Over a racing drone's circuit boards goes a cover that also locks two upright camera plates in place. Taking y aft and x across from the frame's centre, in mm, it screws with M2 to posts 20.0 high at (±14.6, -12.3) and (0, 30.1). The camera plates are 1.5 ±0.2 thick with inner faces 19 apart, and a 19 wide camera sits between them; each has a notch open to the rear, from 19.9 to 21.95 high, ending at y = -13.4, with a pad 20.15 high near y = -5.4 on which the cover must press. A frontal crash puts 31 N on it at each notch end. Propellers of 50.8 diameter turn at (±42, 2) and (0, 60) and need 1.5 of clearance. It also holds a receiver on 2.5 cable ties and lets an aerial with a 5 plug out at the tail. Yearly need: 2,000.

The pads stand 0.15 mm above the posts, so this plate can be its own clamp spring. The front screws, 6.9 mm ahead of the pads, bow it down and hold the camera plates without more screws. Carbon fibre epoxy laminate, 1.5 mm thick, gives the spring. The parts list names phenolic laminate, which at about 8 GPa against 50 is a sixth as stiff and would clamp far too weakly; the list must be changed to carbon before any plates are ordered. I estimate up to 350 MPa at the largest bow, close to the 360 MPa allowed, so this needs a test.

Steps at y = -13.4 butt against the notch ends and take the crash. Reliefs of 0.6 mm radius let them seat flat. Ahead of them, prongs pass outside the camera plates. Ears surround the front screws.

The sides stop at x = 14.6, which leaves 2.0 mm to the propellers. The window is 19.2 mm wide for the camera. Routing also cuts the 2 mm wide tie slots and slits, and a keyhole with a 5.5 mm bore for the aerial plug.

CAD program (OpenSCAD, mm):

```openscad
// Top plate.

$fn = 96;

PLATE_T = 1.5;  // top plate and camera plates
SHEET_TOL = 0.2;  // each way, on the thickness
FIT_TOL = 0.05;  // each way, on the faces of the joints, which get a finish pass
JOINT_PLAY = 2 * FIT_TOL;
JOINT_W = PLATE_T + SHEET_TOL + JOINT_PLAY;  // takes the thickest sheet
RELIEF_R = 0.6;  // at the inside corners of the joints
LEAD_IN = 0.5;  // radius at the inner front corners of the prongs
SCREW_HOLE = 2.2;
POST_X = 14.6;
FRONT_POST_Y = -12.3;
REAR_POST_Y = 30.1;
FRONT_POSTS = [[POST_X, FRONT_POST_Y], [-POST_X, FRONT_POST_Y]];
POSTS = [each FRONT_POSTS, [0, REAR_POST_Y]];
BAY_W = 19;
NOTCH_END = -13.4;  // the top plate's step butts against it and takes a knock from the front
TOP_HALF = POST_X;
TAIL_END = [0, 32.6, 20];
TAIL_CORNER = [5.3, 32, 1.5];
WING_ROOT = [6.8, 15.9, 2];
WING_ANGLE = 45;
WING_TIP_R = 1;
TIE_W = 2;  // of every slot and slit for a cable tie
SLIT_END = [11, 6.1];
SLIT_TIP_R = 0.2;
EAR_R = 2.8;
EAR_BLEND_R = 2;
PRONG_END = -20;
PRONG_R = 2;
STEP_R = 0.3;  // where the plate leaves the notch of a camera plate
WINDOW_HALF = BAY_W / 2 + JOINT_PLAY;  // clears the camera
WINDOW_Y = -0.3;
WINDOW_CHAMFER = 1.6;
WINDOW_R = 1.2;
TIE_SLOT_Y = 7;
TIE_SLOT_L = 9;
TIE_SLOT_PITCH = 5;
EYE_Y = 16.3;
EYE_L = 3;
EYE_PITCH = 6.8;
AERIAL_Y = 23.3;
AERIAL_D = 5.5;
AERIAL_NOTCH = 2.8;
SLOT_OUTER = BAY_W / 2 + JOINT_W;
TIE_SLOTS = [for (k = [-1, 0, 1]) [k * TIE_SLOT_PITCH, TIE_SLOT_Y]];
EYES = [for (side = [1, -1]) [side * EYE_PITCH / 2, EYE_Y]];
ARC_STEPS = 24;  // facets of each rounded corner

// The other side of a symmetric outline, running on in the same direction.
function flipped(corners) =
    [for (i = [len(corners) - 1 : -1 : 0]) [-corners[i].x, corners[i].y, corners[i][2]]];

function unit(v) = v / norm(v);

// The points that round corner b, on the way from a to c.
function corner_arc(a, b, c, r) =
    let (
        u = unit(a - b),
        v = unit(c - b),
        half = acos(u * v) / 2,
        centre = b + unit(u + v) * r / sin(half),
        start = b + u * r / tan(half) - centre,
        from = atan2(start.y, start.x),
        turn = sign(cross(b - a, c - b)) * (180 - 2 * half)
    )
    r == 0 ? [b] : [
        for (i = [0 : ARC_STEPS])
            let (angle = from + turn * i / ARC_STEPS)
            centre + r * [cos(angle), sin(angle)]
    ];

// The face inside a closed list of corners.
module rounded(corners) {
    n = len(corners);
    points = [for (c = corners) [c.x, c.y]];
    polygon([
        for (i = [0 : n - 1])
            each corner_arc(points[(i + n - 1) % n], points[i], points[(i + 1) % n], corners[i][2])
    ]);
}

module both_sides() {
    for (side = [0, 1]) mirror([side, 0, 0]) children();
}

// An ear around a front post, blended into the straight side of the plate.
module ear() {
    reach = EAR_R + EAR_BLEND_R;
    translate(FRONT_POSTS[0])
        offset(r = -EAR_BLEND_R) offset(delta = EAR_BLEND_R) {
            circle(EAR_R);
            translate([-EAR_R, -reach]) square([EAR_R, 2 * reach]);
        }
}

module slit() {
    slit_y = SLIT_END.y - (TOP_HALF - SLIT_END.x) * tan(WING_ANGLE);  // where a slit opens
    hull()
        for (p = [SLIT_END, 2 * [TOP_HALF, slit_y] - SLIT_END])
            translate(p) circle(d = TIE_W);
}

module top_outline() {
    right = [
        [WINDOW_HALF - WINDOW_CHAMFER, WINDOW_Y, WINDOW_R],
        [WINDOW_HALF, WINDOW_Y - WINDOW_CHAMFER, WINDOW_R],
        [WINDOW_HALF, NOTCH_END, STEP_R],
        [SLOT_OUTER, NOTCH_END, 0],
        [SLOT_OUTER, PRONG_END, LEAD_IN],  // the prongs lie outside the camera plates
        [TOP_HALF, PRONG_END, PRONG_R],
        [TOP_HALF, WING_ROOT.y - (TOP_HALF - WING_ROOT.x) * tan(WING_ANGLE), WING_TIP_R],
        WING_ROOT,
        TAIL_CORNER
    ];
    difference() {
        // rounds the mouths of the slits
        offset(r = SLIT_TIP_R) offset(delta = -SLIT_TIP_R)
            difference() {
                union() {
                    rounded([each right, TAIL_END, each flipped(right)]);
                    both_sides() ear();
                }
                both_sides() slit();
            }
        both_sides()
            translate([SLOT_OUTER, NOTCH_END - RELIEF_R]) circle(RELIEF_R);  // lets the step seat flat
    }
}

module aerial_keyhole() {
    circle(d = AERIAL_D);
    translate([0, AERIAL_NOTCH]) circle(d = TIE_W);
}

// A slot for a cable tie, along y.
module tie_slot(length) {
    hull()
        for (way = [1, -1])
            translate([0, way * (length - TIE_W) / 2]) circle(d = TIE_W);
}

linear_extrude(PLATE_T)
    difference() {
        top_outline();
        translate([0, AERIAL_Y]) aerial_keyhole();
        for (p = TIE_SLOTS) translate(p) tie_slot(TIE_SLOT_L);
        for (p = EYES) translate(p) tie_slot(EYE_L);
        for (p = POSTS) translate(p) circle(d = SCREW_HOLE);
    }
```
